An underwater inspection vehicle of up to 37 kg stands on two runners and is dragged over concrete and boat decks on them. Each runner lies against the flat underside of a 3 mm plastic hull, and through it meets two M6 threads, 13 mm deep, in aluminium frames 296 mm apart. Other screw heads hang 12 mm below that underside and must stay off the ground. The runner sees sea water, sun and frost; 200 are needed a year.

Wear and snagging matter here, since each runner carries only about 180 N. HDPE slides well, takes up almost no water and can't corrode. The runner is milled on its side from 24 mm stock, which gives the whole profile in one setting.

It is 20 high, so the neighbouring heads stay 8 mm off the floor. Both ends rise over the last 44 mm, with a 40 mm radius at the foot, so that it rides over edges in either direction.

The screws sit in 20 mm counterbores from below, 10.6 deep. A wide washer and button head take 4.9 of that, so 5.7 mm can wear away before steel touches the ground. The 9.4 mm left under the washer gives an M6 x 25 screw 11 mm of thread. The holes are 8 mm: HDPE grows about 1.5 mm more than aluminium over 296 mm and 40 K, and the play of 2 mm takes that.

CAD program (build123d, mm):

```python
"""Skid, the runner: z = 0 is the ground, and the hull's underside lies on its top at z = 20."""

from collections import namedtuple
from build123d import *

UP = (0, 0, 1)
SIDES = (1, -1)
DRILL_POINT = 0.182  # length of a 140 degree point over its diameter
Holes = namedtuple("Holes", "spots way d depth through tap thread sink bore ream", defaults=(True, 0, 0, 0, None, False))


def both_ends(half):
    """An upright outline from its right half."""
    return [*half, *((-p[0], *p[1:]) for p in reversed(half))]


SKID_H = 20
FRAME_X = 148  # from the runner's middle to the thread in each frame
SKID_W = 24
SKID = both_ends([(185, 0, 40), (222, 14, 3), (222, SKID_H)])
SKID_GRIP = 9.4
SKID_HOLES = [Holes([(k * FRAME_X, 0, 0) for k in SIDES], UP, 8, SKID_H, bore=(20, SKID_H - SKID_GRIP))]  # wide, for the plastic to grow


def outline(points, plane=Plane.XY):
    """A closed sketch through (u, v) or (u, v, corner radius)."""
    if sum(a[0] * b[1] - a[1] * b[0] for a, b in zip(points, [*points[1:], points[0]])) < 0:
        points = points[::-1]
    with BuildSketch(plane) as sketch:
        Polygon(*(p[:2] for p in points), align=None)
        for u, v, radius in (p for p in points if len(p) == 3 and p[2]):
            fillet(sketch.vertices().sort_by_distance((u, v, 0))[0], radius)
    return sketch.sketch


def turn(profile, mode=Mode.ADD):
    """Revolves (radius, z) about z."""
    revolve(outline(profile, Plane.XZ), Axis.Z, mode=mode)


def drill(table):
    """Cuts each set of holes, with its countersink or counterbore, its thread at the major diameter, and its point."""
    for holes in table:
        r = (holes.tap or holes.d) / 2
        wall = [(r, 0)]
        if holes.sink:
            wall = [(holes.sink / 2, 0), (r, holes.sink / 2 - r)]
        if holes.bore:
            wall = [(holes.bore[0] / 2, 0), (holes.bore[0] / 2, holes.bore[1]), (r, holes.bore[1])]
        if holes.tap and not holes.through:
            wall += [(r, holes.thread), (holes.d / 2, holes.thread)]
        wall += [(wall[-1][0], holes.depth), (0, holes.depth + (0 if holes.through else DRILL_POINT * holes.d))]
        with BuildPart(mode=Mode.PRIVATE) as cutter:
            turn([(0, 0), *wall])
        with Locations(*(Plane(spot, z_dir=holes.way) for spot in holes.spots)):
            add(cutter.part, mode=Mode.SUBTRACT)


with BuildPart() as part:
    extrude(outline(SKID, Plane.XZ), SKID_W / 2, both=True)
    drill(SKID_HOLES)

result = part.part
```
